The steel deck of a small robot is screwed down on four posts, with a thin plastic cover lying between deck and posts. This part goes round each screw.

Requirements, with heights from the post's top face:

- The post is a brass hexagon, 10 mm across flats, with an M5 thread.
- The cover is formed from 3 mm ABS sheet, which leaves about 2.4 mm, and lies on the post. Its hole is 9 mm.
- The deck's underside is at +8, and its hole is 5.5 mm.
- The screw clamps with up to 3 kN. None of that may pass through the plastic, which would creep and let the joint loosen.
- The cover must not be able to lift off.
- 20 a year, used indoors.

The clamp has to run through metal only, so the spacer needs a shank that passes the cover and stands on the post. The shank is 8.5 mm across, 0.25 mm clear of the hole all round, and 3.2 mm long, longer than the unformed sheet is thick. Only 0.2 mm more than the cover's nominal thickness would be too little: formed sheet can vary by 10% or more, and where it is over 2.6 mm thick the collar would squeeze the plastic and the shank wouldn't reach the post. A cover of 2.4 mm can rise by 0.8 mm, but not come off.

Above it a 14 mm collar, 4.8 mm high, brings the total to 8 mm. It overlaps the cover by 2.5 mm all round and gives the deck a broad seat.

The bore is 5.3 mm for the M5 screw. The smallest section is the shank's end face: inside its 0.3 mm chamfers it measures 7.9 by 5.9 mm, or 21.7 mm². At 3 kN that is 138 MPa, about half of what 6061-T6 yields at. Turned from bar, the spacer needs no other operation than drilling.

The part in FreeCAD (millimetres):

```python
"""Deck spacer, drawn upside down: the collar's face under the deck lies at z = 0, and the shank's end, which stands on the post, at z = 8."""

import FreeCAD as App
import Part
from FreeCAD import Vector

COVER_SHEET = 3  # before forming, which leaves about 2.4
LEAD_IN = 0.3
SPACER_STEPS, SPACER_BORE = ((14, 4.8), (8.5, COVER_SHEET + 0.2)), 5.3  # the shank is longer than the sheet is thick, so the deck's screws clamp metal only


def length(steps, count=None):
    return sum(size for _, size in steps[:count])


steps = SPACER_STEPS
bore = SPACER_BORE

cylinders = [Part.makeCylinder(d / 2, size, Vector(0, 0, length(steps, k))) for k, (d, size) in enumerate(steps)]
shaft = cylinders[0].multiFuse(cylinders[1:]).removeSplitter()
shaft = shaft.cut(Part.makeCylinder(bore / 2, length(steps)))

ends = [
    e for e in shaft.Edges
    if isinstance(e.Curve, Part.Circle)
    and min(abs(e.CenterOfMass.z), abs(e.CenterOfMass.z - length(steps))) < 0.001
]
shaft = shaft.makeChamfer(LEAD_IN, ends)

result = shaft
Part.show(result)
```
